- Job: cross wall under the deck of a tow tractor. It parts the rear drives' bay from the open front wheel bay and stiffens the welded mild-steel frame.
- Datum: the tractor's centre line and the road, seen from behind, x to the right.
- Side plates: inner faces at x = ±362, lower edges at 100 high. Deck: underside at 394 high.
- A brake resistor on its heat shield, 7 kg together, hangs on the front face by four M6 x 8 screws through 2 mm sheet, at x = ±307, 128 and 225 high. They go in from the front.
- Its leads pass at x = 340, 172 high, in a grommet for a 25 mm hole.
- Side forces on the rear wheels, up to 3,200 N, try to rack the side plates.
- Spray and grit. 40 a year.

The wall has to close an opening of 724 x 294 mm, so I make it one flat plate that fills it and weld it to the deck and both side plates. S235 welds to the frame without trouble, and laser cutting gives outline and holes in one step.

The screws set the thickness. An M6 x 8 through 2 mm of sheet leaves 6 mm of thread, so a 6 mm plate uses all of it. The threads are tapped straight into the plate, and no nuts are needed behind.

Racking hardly loads it: 3,200 N over the 724 x 6 mm upper edge is under 1 MPa in shear. It therefore needs no ribs or folded edges.

The 25 mm lead hole leaves 9.5 mm of steel to the side plate. Powder coating after welding protects it from the spray.

CAD program (CadQuery, mm):

```python
"""Bulkhead."""

import cadquery as cq


def both(*spots):
    """Each spot and its twin across the centre line."""
    return [(s * u, *rest) for u, *rest in spots for s in (-1, 1)]


HALF = 372
SILL = 100
DECK = 400
PLATE, DECK_T, BULKHEAD_T = 10, 6, 6
UNDER_DECK = DECK - DECK_T
INNER = HALF - PLATE
POWER_HOLE = 25
RESISTOR_Z = 172
SHIELD_SCREWS = both((307, 128), (307, 225))
RESISTOR_LEAD = (340, RESISTOR_Z)


result = (
    cq.Workplane("XY", origin=(0, SILL, 0))
    .box(2 * INNER, UNDER_DECK - SILL, BULKHEAD_T, centered=(True, False, False))
    .faces(">Z")
    .workplane(origin=(0, 0, 0))
    .pushPoints([RESISTOR_LEAD])
    .hole(POWER_HOLE)
    .pushPoints(SHIELD_SCREWS)
    .hole(6)
)
```
